Two of these bring 20 V and 1.25 A from a dock to a robot vacuum that drives on by itself, which makes 600,000 a year. With the top of the mounting post as datum, the contact is held by one 2.2 mm screw at 0 and lies in a lane 9 mm wide; the robot's flat plate arrives from the far end and stops 3.5 mm above the datum, between 57 and 75 mm from the screw. A hood at 72.5 to 74.8 mm, with its ceiling 0.1 mm above the datum, is there to shield the tip. The contact should press with about 1 N and last for thousands of dockings on a damp floor.

A single leaf can be conductor, spring and lead-in ramp at once. Phosphor bronze suits all three, and nickel plating keeps the surface clean in damp air. It is blanked and bent in a progressive die.

The strip is 8 mm wide and 0.8 mm thick. Over about 65 mm from the screw to the crest's far end its rate is 3 × 110,000 × 0.34 / 65³, about 0.4 N/mm. It is bent 2.8 mm higher than it sits, which gives about 1.1 N on the plate and lets it follow an uneven floor. A leaf made about as it sits, with its crest only 0.2 mm higher than the plate, would press with 0.08 N. So the part is drawn in its free shape, with the top of its crest 6.3 mm above the datum. The crest rises 0.6 mm toward its far end, so that this end still bears when the pressed leaf tilts. The sloping end is raised with the crest; in the dock the hood holds it about 0.8 mm lower until the robot comes. At the screw hole, where 5.5 mm of width is left, the stress is 1.1 × 65 / 0.59 = 121 MPa, low for this bronze.

From the crest the end slopes down at about 41° and finishes under the hood. The arriving robot rides up this slope, and the tip can't catch on it. The bends have an inside radius of 2 mm.

The part in CadQuery (millimetres):

```python
"""Dock contact, drawn in its free shape; the robot's plate presses it down."""

import cadquery as cq

CLEAR = {2.2: 2.5, 2.9: 3.3}
CHARGE_Z = 10.5
CONTACT_Y = 186
CONTACT_Z = 7
CONTACT_W = 8
CONTACT_T = 0.8
CONTACT_R = 2
CONTACT_TIP = 112
CONTACT_LIFT = 2.8  # the free crest stands so much higher than the robot's plate


def bent_strip(points, t, r, width):
    """A strip of thickness t along a centre line in (y, z), with inside radius r at its bends."""
    line = [cq.Vector(*p) for p in points]
    ways = [(q - p).normalized() for p, q in zip(line, line[1:])]
    normals = [cq.Vector(-w.y, w.x, 0) for w in ways]
    mitres = [(m + n) * (t / 2 / (1 + m.dot(n))) for m, n in zip(normals[:1] + normals, normals + normals[-1:])]
    left = [p + m for p, m in zip(line, mitres)]
    right = [p - m for p, m in zip(line, mitres)]

    strip = cq.Workplane("YZ").polyline(left + right[::-1]).close().extrude(width / 2, both=True)
    for a, b, p, q in zip(ways, ways[1:], left[1:], right[1:]):
        inside, outside = (p, q) if a.cross(b).z > 0 else (q, p)
        for corner, radius in ((inside, r), (outside, r + t)):
            strip = strip.edges(cq.selectors.NearestToPointSelector((0, corner.x, corner.y))).fillet(radius)
    return strip


CREST_Z = CHARGE_Z + CONTACT_LIFT + 0.1 - CONTACT_T  # the rounding of the bend takes the 0.1 off
# the crest rises toward its far end, which bears when the pressed leaf tilts
CONTACT_LINE = [(y - CONTACT_Y, z - CONTACT_Z + CONTACT_T / 2) for y, z in ((CONTACT_TIP, CREST_Z - 6.9), (CONTACT_TIP + 8, CREST_Z), (CONTACT_TIP + 14, CREST_Z - 0.6), (CONTACT_TIP + 27, CONTACT_Z), (CONTACT_Y + 6, CONTACT_Z))]

result = bent_strip(CONTACT_LINE, CONTACT_T, CONTACT_R, CONTACT_W).cut(
    cq.Workplane("XY", origin=(0, 0, -1)).circle(CLEAR[2.2] / 2).extrude(3)
)
```
